- One of two side plates of a folding stabiliser leg; 800 a year.
- Datum: hinge axis, with the leg lowered; x outward, y up, mm.
- 35 mm pins at (0,0) and, for the foot, at (432,−234). Rings 72 mm across, welded outside, carry them.
- A cylinder with an 82 mm tube runs between the plates, from (−20,112) to the foot pin. It pushes 69 kN while the floor pushes up 12 kN.
- Cross plates join the two sides: the upper one's top face runs from (235,26) to (501,−207), the lower one runs from (100,−114) to (330,−255). A third closes the outer end, from (496,−281) to (496,−213).
- The foot's flat sole is 160 mm long, its top 66 mm below the pin. It may tilt 20° either way and must stop there.
- Dragged through rubble.

The cylinder acts straight on the foot pin, so the leg mainly works as a tie. Balancing 69 kN from the cylinder and 12 kN from the floor leaves about 63 kN of pull between the pins, or 31 kN a plate.

I cut the plate from 8 mm S355. Beside the foot pin's hole about 770 mm² remains, which sees some 40 MPa before the ring helps.

Both holes are 36 mm, 1 mm over the pin, so the line-bored rings carry it and the plate needs no boring.

The heel is bevelled 20° both ways, with a 130 mm round between. The tilted sole lands flat on a bevel, which makes the stop without another part.

Near the hinge the plate is deep, from y −116 to 90, and shields the cylinder's tube from about x 80 outward. Nearer the cylinder's foot the tube stands up to 50 mm above the plate's edge. A 50 x 16 slot lies at (162,18).

CAD program (CadQuery, mm):

```python
"""Leg side."""

import math
import cadquery as cq

PIN = 35
LEG_HINGE = (277, 312)
FOOT_PIN = (432, -234)
LEG_T = 8
LEG_BACK = ((501, -207), (226, 34))  # the ends of the side's straight upper edge
SOLE = (160, 150, 12)
FOOT_SWING = 20
LOBE_R = 56
TOE = (92, -116)
SHOULDER = (95, 92)


def polar(r, degrees, at=(0, 0)):
    return at[0] + r * math.cos(math.radians(degrees)), at[1] + r * math.sin(math.radians(degrees))


def bearing(a, b):
    return math.degrees(math.atan2(b[1] - a[1], b[0] - a[0]))


def tangent_point(p, side):
    """Where the line from p touches the lobe round the origin; side is 1 or -1."""
    return polar(LOBE_R, bearing((0, 0), p) + side * math.degrees(math.acos(LOBE_R / math.hypot(*p))))


LEG_TIP = polar(LEG_T, bearing(*LEG_BACK) + 90, LEG_BACK[0])
SOLE_DROP = LEG_HINGE[1] + FOOT_PIN[1] - SOLE[2]  # from the foot's pin to the top of its sole


def heel(x):
    """A point on the leg's heel, which is bevelled both ways to stop the swinging sole."""
    swing = math.radians(FOOT_SWING)
    return x, FOOT_PIN[1] - (SOLE_DROP - abs(x - FOOT_PIN[0]) * math.sin(swing)) / math.cos(swing)


def upright_at(p):
    return cq.selectors.NearestToPointSelector((*p, LEG_T / 2))


result = (
    cq.Workplane("XY")
    .moveTo(*tangent_point(SHOULDER, 1))
    .threePointArc((-LOBE_R, 0), tangent_point(TOE, -1))
    .polyline(
        [TOE, heel(345), heel(FOOT_PIN[0]), heel(LEG_TIP[0]), LEG_TIP, *LEG_BACK, SHOULDER],
        includeCurrent=True,
    )
    .close()
    .extrude(LEG_T)
    .edges("|Z").edges(upright_at(heel(FOOT_PIN[0]))).fillet(130)
    .edges("|Z").edges(upright_at(SHOULDER)).fillet(30)
    .faces(">Z").workplane(origin=(0, 0, 0))
    .pushPoints([(0, 0), FOOT_PIN]).hole(PIN + 1)
    .pushPoints([(162, 18)]).slot2D(50, 16, -8).cutThruAll()
)
```
